- Seals the lid of a drone's electronics box against rain and hosing, to IP55.
- Datum: middle of the rim's lower edge, x across, z up.
- Rim, flat, on box and lid alike: 156 mm wide and 213 mm high, with cut corners. The box's opening inside it spans x = ±66, z = 9 to 200. The lid's is larger: z = 7 to 206, and x = ±67 up to z = 106, ±66 above.
- Ten screws at (±32, 1.5), (±73.5, 28), (±73.5, 94), (±73.5, 160) and (±64, 201). The rim bulges to a 5 mm radius round each.
- At each screw the lid has a round spacer, 5.2 mm across, which holds the rims 2 mm apart.
- Both rims are moulded plastic, 3 mm thick, and may bow slightly.
- The lid is opened for service.
- Quantity: 500 a year.

Between the two upper screws the rim runs 128 mm unsupported. A firm rubber would bow the plastic there and leak, so I use closed-cell silicone sponge, which needs little force and soaks up no water.

The sheet is 3 mm thick. The lid's spacers stop at 2 mm, so it is squeezed by a third however hard the screws are turned.

The outline follows the rim and the box's opening, which gives a band about 12 mm wide at the sides and 9 mm at the bottom. The spacers need room. Round holes would leave thin bridges outside them, so each becomes a 5.6 mm notch that is open to the outside. An unbroken strip of 4.7 mm stays between the side and bottom notches and the box's opening. The lid's opening is larger, so of this strip only 3.7 mm is squeezed at the four lower side notches and 2.7 mm at the two bottom ones, the narrowest places of the seal. It is still closed all round, so water that follows a screw remains outside the seal.

A steel-rule die cuts it in one stroke.

The part in CadQuery (millimetres):

```python
"""Box gasket, lying flat: y is the brief's z plus 452, and the thickness runs along z."""

import math
import cadquery as cq

STANDOFF_D = 5.2
BOX_WALL = 2
BOX_GASKET_T = 3
BOX_BODY = [(60, 459), (68, 467), (68, 630), (44, 654)]
BOX_RIM = [(68, 452), (78, 462), (78, 642), (53, 665)]
BOX_SCREWS = [(s * x, z) for s in (-1, 1) for x, z in ((73.5, 480), (73.5, 546), (73.5, 612), (64, 653), (32, 453.5))]


def both_sides(half):
    """A closed outline from its right half."""
    return [*half, *[(-x, y) for x, y in reversed(half) if x]]


def gasket_notches(body, screws, outward, t):
    """Room for the lid's bosses, open to the outside."""
    d = STANDOFF_D + 0.4
    notch = cq.Workplane("XY").center(5, 0).slot2D(10 + d, d).extrude(t)
    for (x, y), angle in zip(screws, outward):
        body = body.cut(notch.rotate((0, 0, 0), (0, 0, 1), angle).translate((x, y, 0)))
    return body


def box_rim(t):
    rim = cq.Workplane("XY").polyline(both_sides(BOX_RIM)).close().extrude(t)
    return rim.union(cq.Workplane("XY").pushPoints(BOX_SCREWS).circle(5).extrude(t))


def box_gasket(t):
    opening = cq.Workplane("XY").polyline(both_sides(BOX_BODY)).close().offset2D(-BOX_WALL).extrude(t)
    outward = [90 - math.copysign(180 if z < BOX_BODY[0][1] else 90 if z < BOX_RIM[2][1] else 45, x) for x, z in BOX_SCREWS]
    return gasket_notches(box_rim(t).cut(opening), BOX_SCREWS, outward, t)


result = box_gasket(BOX_GASKET_T)
```
